We need a removable cover over the engine end of a mower's belt drive, on the right of the frame. Sizes run forward and up from the frame's pivot axis; depth is inward from the frame's right face.

The engine's pulley, 136 across, is centred at (-50, 175), and the main belt leaves it forward. Pulley and belts lie 17 to 80 mm deep, the main belt from 22 to 57; the pulley's end bolt comes to 5. M6 nuts wait in the frame's face at (-110, 60), (30, 60) and (308, 200). The frame's edge is at height 72 behind the last nut. A bearing housing starts at 335 forward; another cover closes the space behind -131.

The cover also carries two 10 mm pins, 57 long, pointing inward at (-64, 254) and (-43, 95), which hold the slack belt. The belts' heat must get out. Twigs strike from above and from the side. 200 a year.

A flat sheet on the frame's face covers the side, and a fold covers the top. DC01 folds cleanly, and 2 mm takes twigs and gives the two pins a sound weld.

The sheet spans -135 to 318 forward, so it laps the rear cover and stops 17 mm short of the bearing. It starts at height 48, which laps the frame's edge by 24 mm. The upper edge rises from 274 to 330, and its flange reaches 74 mm inward, past the main belt. Three 6.6 mm holes match the nuts.

Eleven slanted slots at 19 mm pitch let heat out near the top. Five slots, 16 mm wide at one end and 8 at the other, would let a finger reach the belt, about 22 mm behind. So each slot is only 6 mm wide, and needs no mesh. The eleven open 44 cm², as much as those five.

The belt's inner side stays open: ahead of the engine a hand can reach round the fold's edge, which is only 17 mm past the main belt. The belt's second pulley, 341 to 477 forward, is open on that side too. From above the belt is bare for some 50 mm, between the fold's end at 300 and the next cover. Beside the engine a slit 34 mm wide is open above the pulley, between the fold's edge and the engine's fins, 108 deep.

This cover can't carry the missing wall: it goes on from the right, and a wall behind the belt would strike the belt on the way. So a fixed guard 80 mm deep is asked of the frame's designer. Before sale it must close the belt's inner side, from the engine forward to the cutting head's hood and from the covers down to the frame's floor, roof the bare length, and shut the slit with a strip along the fold. Its wall then clears the fold's edge and the second pulley's end bolt, both 74 deep, by 6 mm. It may leave no gap over 6 mm. The model still lacks this guard.

It is laser-cut, folded once and powder-coated.

CAD program (build123d, mm):

```python
"""Belt plate. x is forward and y up from the pivot axis; z runs outward from the frame's right face, so depth is -z."""

from math import acos, atan2, cos, degrees, dist, hypot, radians, sin, tan
from build123d import *

CLEAR = {3: 3.4, 4: 4.5, 5: 5.5, 6: 6.6, 8: 9, 10: 11, 12: 13.5, 14: 16, 16: 17.5, 20: 20.5}
BELT_PLATE_T, BELT_PLATE_BOLTS = 2, [(-110, 60), (30, 60), (308, 200)]
VENT_X, VENT_Z, VENT_PITCH, VENT_COUNT, VENT_W = -30, 262, 19, 11, 6  # narrow, to keep fingers off the belt


def polar(r, angle, centre=(0, 0)):
    return centre[0] + r * cos(radians(angle)), centre[1] + r * sin(radians(angle))


def heading(a, b):
    return degrees(atan2(b[1] - a[1], b[0] - a[0]))


def turn_at(a, b, c):
    """How far the way a, b, c turns left at b."""
    return (heading(b, c) - heading(a, b) + 180) % 360 - 180


def rounded(corners):
    """A face through corners (x, y) or (x, y, radius)."""
    runs = []
    for a, b, c in zip(corners[-1:] + corners[:-1], corners, corners[1:] + corners[:1]):
        r, turn = (b[2] if len(b) > 2 else 0), turn_at(a, b, c)
        back = r * tan(radians(abs(turn) / 2))
        middle = polar(hypot(back, r) - r, heading(a, b) + turn / 2 + (90 if turn > 0 else -90), b)
        runs.append((polar(-back, heading(a, b), b), middle, polar(back, heading(b, c), b)))
    edges = [Edge.make_three_point_arc(*run) for run in runs if dist(run[0], run[2]) > 1e-6]
    edges += [Edge.make_line(p[2], q[0]) for p, q in zip(runs, runs[1:] + runs[:1]) if dist(p[2], q[0]) > 1e-6]
    return Face(Wire(edges))


def wrap(wheels, out=0):
    """The way of a belt round wheels (x, y, r), anticlockwise; one that bears on its back has a negative r."""
    normals = [heading(a, b) - degrees(acos((a[2] - b[2]) / dist(a[:2], b[:2]))) for a, b in zip(wheels, wheels[1:] + wheels[:1])]
    edges = []
    for k, wheel in enumerate(wheels):
        after, r = wheels[(k + 1) % len(wheels)], wheel[2] + out
        arc = (normals[k] - normals[k - 1]) % 360 - (360 if r < 0 else 0)
        edges.append(Edge.make_three_point_arc(*[polar(r, normals[k - 1] + arc * f, wheel) for f in (0, 0.5, 1)]))
        edges.append(Edge.make_line(polar(r, normals[k], wheel), polar(after[2] + out, normals[k], after)))
    return edges


def outline(*corners, mode=Mode.ADD):
    """A closed outline in the sketch, through corners (x, y) or (x, y, radius)."""
    add(rounded(list(corners)), mode=mode)


def hull(*circles, out=0, mode=Mode.ADD):
    """What a taut band round circles (x, y, r) encloses, in the sketch."""
    add(Face(Wire(wrap(list(circles), out))), mode=mode)


def holes(d, *centres):
    """Round holes in the sketch."""
    with Locations(*centres):
        Circle(d / 2, mode=Mode.SUBTRACT)


def flange(sheet, a, b, t, r, angle, *corners):
    """Folds a flange to the left of the edge a-b of a sheet that lies on that plane, and gives the flange's own plane.
    corners: its length, or its outline along the edge and away from the bend."""
    start, end = (sheet.from_local_coords((*p, 0)) for p in (a, b))
    edge, width = Plane(start, x_dir=end - start, z_dir=sheet.z_dir), dist(a, b)
    axis = Axis(edge.from_local_coords((0, 0, t + r if angle > 0 else -r)), edge.x_dir * (1 if angle > 0 else -1))
    revolve(Face(Wire.make_polygon([start, end, end + edge.z_dir * t, start + edge.z_dir * t])), axis, abs(angle))
    plane = Plane(axis.position + (start - axis.position).rotate(axis, abs(angle)), x_dir=edge.x_dir, z_dir=edge.z_dir.rotate(axis, abs(angle)))
    if len(corners) == 1:
        corners = (0, 0), (width, 0), (width, corners[0]), (0, corners[0])
    extrude(plane * rounded(list(corners)), t, dir=plane.z_dir)
    return plane


rear, front, slope = (-135, 274), (300, 330), 7
with BuildPart() as p:
    with BuildSketch():
        outline((rear[0], 48, 8), (318, 48, 8), (318, 290, 10), (front[0], 305), front, rear)
        holes(CLEAR[6], *BELT_PLATE_BOLTS)
        with Locations(*(polar(VENT_PITCH * k, slope, (VENT_X, VENT_Z)) for k in range(VENT_COUNT))):
            hull((0, 0, VENT_W / 2), (*polar(62, -42), VENT_W / 2), mode=Mode.SUBTRACT)
    extrude(amount=BELT_PLATE_T)
    flange(Plane.XY, rear, front, BELT_PLATE_T, BELT_PLATE_T, -90, 72)

result = p.part
```
